We need a nut that clamps a gas fitting into a panel, 20,000 a year.

Take the fitting's fixed shoulder as datum. The panel lies against it and is 2 to 10 mm thick, with a hole of up to 15.1 mm. The fitting's shank is 316 stainless with a 9/16-18 UNF-2A thread (14.29 mm, pitch 1.411), at full depth from 4.05 mm to 27.15 mm. Its tip is at 33.0 mm, and the last 12.9 mm must stay free for another nut. The nut goes on over a 12.2 mm nose.

It carries the clamp force and steadies the line, but sees no gas pressure. Fitters use a 3/4 inch spanner. The joint may reach 537 °C, and no grease or loose particles are allowed in the clean room.

Thickness is squeezed from both sides. With a 10 mm panel there is 33.0 − 10 − 12.9 = 10.1 mm of room. With a 2 mm panel, part of the nut hangs over the shank's unthreaded neck. At 6.35 mm thick it still engages nearly two and a half turns, countersink taken off; at 4 mm thick it would have less than one.

I turn it from drawn 19.05 mm hexagon bar, which fits the spanner as it comes. The bar is 316, like the shank, so both expand alike when hot. The thread is tapped right through, and its smallest bore of about 12.75 mm clears the nose.

Both faces are alike, so the nut can't go on the wrong way round. Corners are chamfered at 15°, leaving a 19.05 mm bearing circle, about 2 mm wide around a centred 15.1 mm hole. Countersinks to 14.6 mm clear the thread's major diameter. Tumbling removes burrs before passivation and cleaning. Dry stainless threads can gall, so that needs a trial.

CAD program (OpenSCAD, mm):

```openscad
// Lock nut. z = 0 is the face against the panel, 2 to 10 mm out from the fitting's shoulder.

$fn = 96;

THREAD_D = 14.29;
HEX_AF = 19.05;
HEX_CORNER_R = HEX_AF / 2 / cos(30);
NUT_THICK = 6.35;
NUT_CHAMFER_ANGLE = 15;
NUT_SINK_D = 14.6;

eps = 0.01;

// How far a chamfer that starts at the flats sets the bar back at radius r.
function chamfer_drop(r, angle) = (r - HEX_AF / 2) * tan(angle);

// A length of hexagon bar from z = 0, its corners chamfered at both faces.
module hexagon(thick, angle) {
    outer_r = HEX_CORNER_R + 1;
    drop = chamfer_drop(outer_r, angle);
    intersection() {
        cylinder(r = HEX_CORNER_R, h = thick, $fn = 6);
        rotate_extrude()
            polygon([
                [0, 0],
                [HEX_AF / 2, 0],
                [outer_r, drop],
                [outer_r, thick - drop],
                [HEX_AF / 2, thick],
                [0, thick]
            ]);
    }
}

// A through hole from z = 0, countersunk at 45 degrees at both faces.
module countersunk_hole(d, sink_d, thick) {
    sink = (sink_d - d) / 2;
    rotate_extrude()
        polygon([
            [0, -eps],
            [sink_d / 2 + eps, -eps],
            [d / 2, sink],
            [d / 2, thick - sink],
            [sink_d / 2 + eps, thick + eps],
            [0, thick + eps]
        ]);
}

difference() {
    hexagon(NUT_THICK, NUT_CHAMFER_ANGLE);
    // 9/16-18 UNF-2B right through
    // Countersinks; the far one repeats the near one
    countersunk_hole(THREAD_D, NUT_SINK_D, NUT_THICK);
}
```
